Tipping this toy's head ±12° by hand works a switch in its neck. From the pivot, x to the tail, y up, z outward from the right half, the neck presents a 4.8 mm trunnion and, at 8.5 mm radius and 27° above x, a 4.8 mm stop peg, both from z = 7.6 to 10.6. The switch lever, 2 mm long and 1.5 mm wide, ends at y = 10.4 and slides ±2 mm. An oval eye, 23.4 × 17.8 mm at its rim, is centred at (2, 29.5, 18.5), faces 15° forward and 26° up, and is fitted from inside. A 1 mm circuit board on the mid-plane has a 2.5 mm screw hole at (−15.3, 27) and a 2 mm peg hole at (−19.7, 27); a 4 mm thick click spring has 5.15 mm eyes at (21, 23) and (16.5, 14.5). The right half closes over all this: its rebate, 1.3 mm deep and 1.05 mm in from the skin, takes a lip, and 2.3 mm tapping screws come through it at (21, 23) and (−17.5, 6.5). Its bosses end 1.3 mm short of the mid-plane, one of them with a 1.8 mm pin socket at (−27, 26.5). Someone may push 50 N on the crown, 44.5 mm up; 100,000 a year.

The half head is one ABS moulding with a 2.2 mm wall, so face, bearing and switch fork need no separate parts.

The trunnion runs in a 5.0 mm bore. An arc slot in the same boss meets the stop peg at exactly 12°. The 50 N push makes 2,225 N·mm, which is 131 N on each side's peg, so the boss runs out into the skin.

Two 2 mm pins straddle the lever 9.4 mm above the pivot, where 12° moves them 1.95 mm; the switch's own click finishes its 2 mm travel. The pins leave 0.1 mm each side, and their pointed ends gather the lever as the head goes on.

The eye's hole is a cone that widens inward at 33°, so the eye cannot be pulled out. The eye's axis lies 30° from the mould's pull, so this cone still releases without a slide.

Posts for board and spring stand along the same pull. The click spring lies between its post's shoulder at z = 2.9 mm and the right half's post, which ends at z = −1.3 mm. That leaves the 4 mm spring 0.2 mm of play; a shoulder at z = 4.2 mm would leave it 1.5 mm, loose sideways.

The snout has no locating pin. The right half's boss there begins 1.3 mm past the parting, so a 1.3 mm pin would enter its socket by 0 mm, and the lip round the edge already aligns the halves to 0.1 mm. The right half's designer is asked to leave out the 1.8 mm socket at (−27, 26.5) and its boss before the moulds are cut.

CAD program (build123d, mm):

```python
"""Head left. X toward the tail, Y up, Z out to the left, measured from the floor under the toy's middle; the head's pivot is at (-35.5, 96, 0)."""

import math
from functools import cache
from build123d import *

LEFT, RIGHT = 1, -1
UP = (Align.CENTER, Align.CENTER, Align.MIN)


def sin(degrees):
    return math.sin(math.radians(degrees))


def cos(degrees):
    return math.cos(math.radians(degrees))


def tan(degrees):
    return math.tan(math.radians(degrees))


WALL = 2.2  # the head's skin
THIN = 1.7  # round the bearing and the stop slot
RIB = 1.2
DRAFT = 1
RIB_DRAFT = 0.6
SKIN_DRAFT = 2
SHUT_DRAFT = 3
LIP_H, LIP_INSET, REBATE_H, REBATE_INSET = 1.1, 1.15, 1.3, 1.05  # lap joint between the two halves
FLANK = 30  # ribs and bosses run out into the wall
BELOW = -2  # rooms run past the parting
FIT = 0.1  # between mouldings that sit in each other
RUN = 0.2  # between mouldings that move
LEAD_IN = 0.3
PILOT_D, CLEARANCE_D, BOSS_D = 1.95, 2.5, 5
WELL_D, WELL_BOSS_D, WELL_FLOOR = 5, 7.4, 2.8
SKULL = (-30.5, 115, 23.5, 25.5, 27.5, -4, 2.1, 0.1)
SNOUT = (-54.5, 117, 16.5, 13.5, 19.5, -9, 2.9, 0.13)
JAW = (-46.5, 104.5, 22.5, 9, 20.5, -4, 2.7, 0.14)
BROW = (0, 1, 18, 15.5, 9, 0, 2, 0)  # in the plane of the eye
JAW_BLEND = 14
SNOUT_BLEND = 6
BROW_BLEND = 6
HEAD_NET = ((-39, 114), (32, 25, 26))  # middle and reach of the net that skins the form
SMILE = [(-72, 109), (-67, 108), (-62, 106.6), (-55, 105.1), (-48, 104.8), (-42, 106.3), (-37, 109)]
LIP_ROLL, LIP_WIDTH, DIMPLE, DIMPLE_R = 0.8, 1.8, 0.6, 3
MOUTH_DEPTH, MOUTH_ANGLE, MOUTH_MIDDLE, MOUTH_TURNS = 0.5, 70, -48, range(-9, 118, 7)
NOSTRIL, NOSTRIL_R, NOSTRIL_DEPTH, NOSE_SWELL, NOSE_SWELL_R = (-65, 125.5), 2, 0.65, 0.9, 4.5
BROW_SUNK = 4.5
SOCKET_DEPTH, SOCKET_RISE, SOCKET_FILLET, SOCKET_BLEND = 0.5, 8.5, 2.5, 5
EYE_AT, EYE_FORWARD, EYE_UP = (-33.5, 125.5, 18.5), 15, 26
EYE_A, EYE_B = 11.7, 8.9  # half axes of the rim
EYE_CONE = 33  # the cup goes in from inside and cannot be pulled out
CUP_BACK = -2.7
EYE_BOARD_AT = (-43, 123)
EYE_BOARD_SCREW = (-7.8, 0)
EYE_BOARD_PEG = (-12.2, 0)
HEAD_SCREWS = [(-14.5, 119), (-53, 102.5)]
PIVOT, TILT = (-35.5, 96), 12
TRUNNION_D = 4.8
COLLAR_D = 7
COLLAR_END = 7.6
BEARING_D = TRUNNION_D + RUN + 2 * THIN
THROAT_AT, THROAT_L, THROAT_W = (-36, 86), 10.5, 8.6  # the opening under the head
STOP_R = 8.5
FORK_Y, FORK_X, TINE_D, TINE_POINT, FORK_TOP = 9.4, 2.1, 2, 1.2, 13.5
DETENT_ANGLE = 27
LEAF_W = 4
FINGER_POST = (-19, 110.5)
BOARD_T = 1
BOARD_PEG_D = 1.8
EYE = Plane(EYE_AT, x_dir=(cos(EYE_FORWARD), 0, sin(EYE_FORWARD)), z_dir=(-sin(EYE_FORWARD) * cos(EYE_UP), sin(EYE_UP), cos(EYE_FORWARD) * cos(EYE_UP)))
EYE_AXES = tuple(EYE.x_dir), tuple(EYE.y_dir), tuple(EYE.z_dir)
DETENT = Pos(*PIVOT) * Rot(0, 0, DETENT_ANGLE)


def post(at, d, bottom, top, draft=0, mode=Mode.ADD):
    """A round boss or hole along Z, d across at its bottom. A positive draft narrows it upward."""
    with Locations((*at, bottom)):
        if draft:
            Cone(d / 2, d / 2 - (top - bottom) * tan(draft), top - bottom, align=UP, mode=mode)
        else:
            Cylinder(d / 2, top - bottom, align=UP, mode=mode)


def pad(xs, ys, bottom, top, draft=0, place=Location(), mode=Mode.ADD):
    """A rib, block or pocket along Z, from xs[0] to xs[1] and ys[0] to ys[1] at its bottom."""
    with BuildSketch(Plane(place).offset(bottom)) as outline:
        with Locations((sum(xs) / 2, sum(ys) / 2)):
            Rectangle(abs(xs[1] - xs[0]), abs(ys[1] - ys[0]))
    extrude(outline.sketch, top - bottom, taper=draft, mode=mode)


def both(half, middle=0):
    return middle - half, middle + half


def lead_in(at, d, z, way, size=LEAD_IN):
    """Chamfers the mouth of a hole at z; way is +1 where the hole runs up from it."""
    with Locations(Pos(*at, z) * Rot(0 if way > 0 else 180, 0, 0)):
        Cone(d / 2 + size, d / 2 - size, 2 * size, align=UP, mode=Mode.SUBTRACT)


def screw_bosses(places, side):
    """Inside: the left half takes the thread. The right half's rebate cuts its socket away, so that the two bosses meet end to end."""
    for at in places:
        if side == LEFT:
            post(at, BOSS_D - FIT, BELOW, FLANK, -RIB_DRAFT)
            post(at, PILOT_D, BELOW, FLANK, RIB_DRAFT, Mode.SUBTRACT)
        else:
            post(at, WELL_BOSS_D, 0, FLANK, -DRAFT)
            post(at, BOSS_D + 2 * FIT, BELOW, REBATE_H, mode=Mode.SUBTRACT)
            lead_in(at, BOSS_D + 2 * FIT, 0, 1)
            post(at, CLEARANCE_D, 0, WELL_FLOOR + 0.5, mode=Mode.SUBTRACT)


def screw_wells(places, side):
    """Outside: the left bosses stand past the parting, the right half has a well for each head."""
    for at in places:
        if side == LEFT:
            post(at, BOSS_D + FIT, -REBATE_H, 0.5)
        else:
            post(at, WELL_D, WELL_FLOOR, FLANK, -DRAFT, Mode.SUBTRACT)


def mass(x, y, z, form):
    """How far a point lies outside one rounded mass."""
    at_x, at_y, long, high, wide, tilt, n, widening = form
    u = ((x - at_x) * cos(tilt) + (y - at_y) * sin(tilt)) / long
    v = ((y - at_y) * cos(tilt) - (x - at_x) * sin(tilt)) / high
    wide *= 1 + widening * u
    u, v, w = abs(u), abs(v), abs(z / wide)
    size = (u**n + v**n + w**n) ** (1 / n)
    return (size - 1) * size ** (n - 1) / math.hypot(u ** (n - 1) / long, v ** (n - 1) / high, w ** (n - 1) / wide)


def blend(a, b, radius):
    """Two forms joined with a fillet."""
    return min(a, b) - max(1 - abs(a - b) / radius, 0) ** 3 * radius / 6


def bell(distance, width):
    return math.exp(-((distance / width) ** 2))


def smile_height(x):
    return sum(y * math.prod((x - other) / (at - other) for other, _ in SMILE if other != at) for at, y in SMILE)


def head_form(x, y, z):
    """Skull, jaw, snout and brow, with the lips, the dimple, the swell of the nostril and the eye socket worked in."""
    u, v, out = (sum((p - at) * a for p, at, a in zip((x, y, z), EYE_AT, axis)) for axis in EYE_AXES)
    form = blend(blend(mass(x, y, z, SKULL), mass(x, y, z, JAW), JAW_BLEND), mass(x, y, z, SNOUT), SNOUT_BLEND)
    form = blend(form, mass(u, v, out + BROW_SUNK, BROW), BROW_BLEND) + z * tan(SKIN_DRAFT)
    on_smile = min(max(x, SMILE[0][0]), SMILE[-1][0])
    form += LIP_ROLL * bell(math.hypot(x - on_smile, y - smile_height(on_smile)), LIP_WIDTH) + DIMPLE * bell(math.dist((x, y), SMILE[-1]), DIMPLE_R)
    form -= NOSE_SWELL * bell(math.dist((x, y), NOSTRIL), NOSE_SWELL_R) * (1 - bell(z, 2 * NOSE_SWELL_R))
    socket = out + SOCKET_DEPTH + blend(0, (1 - math.hypot(u / EYE_A, v / EYE_B)) * SOCKET_RISE, SOCKET_FILLET)
    return -blend(-form, -socket, SOCKET_BLEND)


def on_skin(form, start, way, depth=0):
    """Where the line from start along way leaves the form, sunk by depth."""
    inner, outer = 0.0, 1.6
    for _ in range(17):
        t = (inner + outer) / 2
        x, y, z = (s + t * w for s, w in zip(start, way))
        inner, outer = (t, outer) if form(x, y, z) < 0 else (inner, t)
    normal = Vector(form(x + 1, y, z) - form(x - 1, y, z), form(x, y + 1, z) - form(x, y - 1, z), form(x, y, z + 1) - form(x, y, z - 1))
    return Vector(x, y, z) - normal.normalized() * depth


def skin(form, net, lines, depth=0, floor=0):
    """Half of a form, lofted through so many sections and standing on Z = floor."""
    (x, y), (long, high, wide) = net

    def point(u, v):
        u, v = u * math.sqrt(1 - v * v / 3), v * math.sqrt(1 - u * u / 3)
        down, around = 103 * math.hypot(u, v), math.degrees(math.atan2(v, u))
        return on_skin(form, (x, y, 0), (long * sin(down) * cos(around), high * sin(down) * sin(around), wide * cos(down)), depth)

    steps = [2 * k / (lines - 1) - 1 for k in range(lines)]
    surface = Shell.make_loft([Wire(Edge.make_spline([point(u, v) for v in steps], parameters=steps)) for u in steps]).face()
    block = Solid.make_box(4 * long, 4 * high, 2 * wide, Plane((x - 2 * long, y - 2 * high, floor)))
    return min(block.split(surface, keep=Keep.ALL), key=lambda part: part.volume)


def lap(form, net, inset, bottom, top):
    """The outline at the parting, set in and extruded: the lip of one half or the rebate of the other."""
    (x, y), (long, high, _) = net
    points = [on_skin(form, (x, y, 0), (long * cos(a), high * sin(a), 0), inset) for a in range(0, 360, 3)]
    with BuildSketch(Plane.XY.offset(bottom)) as outline:
        with BuildLine():
            Spline([(p.X, p.Y) for p in points], periodic=True)
        make_face()
    extrude(outline.sketch, top - bottom, dir=(0, 0, 1))


def eye_cone(bottom, top, room=0, plane=Plane.XY):
    sections = []
    for h in (bottom, top):
        with BuildSketch(plane.offset(h)) as oval:
            Ellipse(EYE_A + room - h * tan(EYE_CONE), EYE_B + room - h * tan(EYE_CONE))
        sections.append(oval.sketch.face())
    loft(sections, ruled=True)


def mouth():
    """The crease between the lips: a vee that fans round the jaw and runs out in the dimple."""
    sections = []
    for turn in MOUTH_TURNS:
        way, y = (-FLANK * cos(turn), 0, FLANK * sin(turn)), SMILE[0][1]
        for _ in range(4):
            y = smile_height(min(on_skin(head_form, (MOUTH_MIDDLE, y, 0), way).X, SMILE[-1][0]))
        depth = MOUTH_DEPTH if turn < MOUTH_TURNS[-1] else -MOUTH_DEPTH
        floor, top = (on_skin(head_form, (MOUTH_MIDDLE, y, 0), way, depth - h) for h in (0, 2))
        sections.append(Wire.make_polygon([floor] + [top + Vector(0, up * 2 * tan(MOUTH_ANGLE / 2)) for up in (-1, 1)]))
    return Solid.make_loft(sections)


@cache
def head_skin():
    with BuildPart() as head:
        add(skin(head_form, HEAD_NET, 74))
        add(mouth(), mode=Mode.SUBTRACT)
        with Locations(on_skin(head_form, (*NOSTRIL, 0), (0, 0, FLANK), NOSTRIL_DEPTH - NOSTRIL_R)):
            Sphere(NOSTRIL_R, rotation=(0, 90, 45), mode=Mode.SUBTRACT)
    return head.part


@cache
def head_hollow():
    with BuildPart() as hollow:
        add(skin(head_form, HEAD_NET, 44, WALL, BELOW))
        eye_cone(CUP_BACK - 1.2, 2, FIT / 2, EYE)
    return hollow.part


def head_body(side):
    with BuildPart() as body:
        add(head_skin())
        if side == LEFT:
            lap(head_form, HEAD_NET, LIP_INSET, -LIP_H, 0)  # this lip aligns the halves without pins
            for x in both(FORK_X, PIVOT[0]):  # the fork's points reach past the switch lever, and gather it
                with Locations(Pos(x, PIVOT[1] + FORK_Y, -LIP_H) * Rot(180, 0, 0)):
                    post((0, 0), TINE_D, 0, TINE_POINT, 22)
        screw_wells(HEAD_SCREWS, side)
    return body.part


def head_room(side):
    sweep_half = TILT - math.degrees(RUN / 2 / STOP_R)
    with BuildLine() as stop_path:
        CenterArc(PIVOT, STOP_R, DETENT_ANGLE - sweep_half, 2 * sweep_half)
    with BuildSketch(Plane.XY.offset(COLLAR_END + RUN)) as bearing:  # one boss for the trunnion and the stop peg
        with Locations(PIVOT):
            Circle(BEARING_D / 2)
        SlotArc(stop_path.line.edge(), BEARING_D)
        with Locations(DETENT * Pos(STOP_R / 2, 0)):
            Rectangle(STOP_R, COLLAR_D)
    with BuildSketch(Plane.XY.offset(COLLAR_END)) as stop_slot:
        SlotArc(stop_path.line.edge(), TRUNNION_D + RUN)
    with BuildPart() as ribs:
        screw_bosses(HEAD_SCREWS, side)
        extrude(bearing.sketch, FLANK / 2, taper=-RIB_DRAFT)
        post(PIVOT, TRUNNION_D + RUN, COLLAR_END, FLANK, RIB_DRAFT, Mode.SUBTRACT)
        lead_in(PIVOT, TRUNNION_D + RUN, COLLAR_END + RUN, 1)
        extrude(stop_slot.sketch, FLANK / 2 + 1, taper=RIB_DRAFT, mode=Mode.SUBTRACT)
        post(FINGER_POST, BOSS_D - FIT, BELOW, FLANK, -RIB_DRAFT)  # the click spring lies between the left post's shoulder and the right post's end, which the rebate sets back
        post(FINGER_POST, BOSS_D + RIB, LEAF_W + RUN - REBATE_H if side == LEFT else BELOW, FLANK, -RIB_DRAFT)
        post(FINGER_POST, BOSS_D - 2, BELOW, FLANK, RIB_DRAFT, Mode.SUBTRACT)
        if side == LEFT:  # the fork that slides the switch
            for way in (-1, 1):
                post((PIVOT[0] + way * FORK_X, PIVOT[1] + FORK_Y), TINE_D, BELOW, FLANK, -RIB_DRAFT)
                pad(both(RIB / 2, way * FORK_X), (FORK_Y, FORK_TOP - RIB / 2), BELOW, FLANK, -RIB_DRAFT, Pos(*PIVOT))
            pad(both(FORK_X + RIB / 2), (FORK_TOP - RIB, FORK_TOP), BELOW, FLANK, -RIB_DRAFT, Pos(*PIVOT))
            screw, pin = ((EYE_BOARD_AT[0] + x, EYE_BOARD_AT[1] - y) for x, y in (EYE_BOARD_SCREW, EYE_BOARD_PEG))  # the eye board's seat
            post(screw, BOSS_D, BOARD_T / 2, FLANK, -RIB_DRAFT)
            pad((pin[0] - RIB, screw[0]), both(BOARD_PEG_D / 2 + RUN, pin[1]), BOARD_T / 2, FLANK, -RIB_DRAFT)
            post(pin, BOARD_PEG_D - RUN, BELOW, BOARD_T / 2, -2)
            post(screw, PILOT_D, 0, FLANK, RIB_DRAFT, Mode.SUBTRACT)
    with BuildPart() as room:
        add(head_hollow())
        with BuildSketch(Plane((*THROAT_AT, 0), x_dir=(1, 0, 0), z_dir=(0, cos(SHUT_DRAFT), -sin(SHUT_DRAFT)))):
            Ellipse(THROAT_L, THROAT_W)
        extrude(amount=PIVOT[1] + COLLAR_D - THROAT_AT[1])
        add(ribs.part, mode=Mode.SUBTRACT)
        if side == RIGHT:
            lap(head_form, HEAD_NET, REBATE_INSET, BELOW - 1, REBATE_H)
    return room.part


body = head_body(LEFT)
room = head_room(LEFT)
side = LEFT

with BuildPart() as half:
    add(body)
    add(room, mode=Mode.SUBTRACT)
    if side == RIGHT:
        mirror(about=Plane.XY, mode=Mode.REPLACE)

result = half.part
```
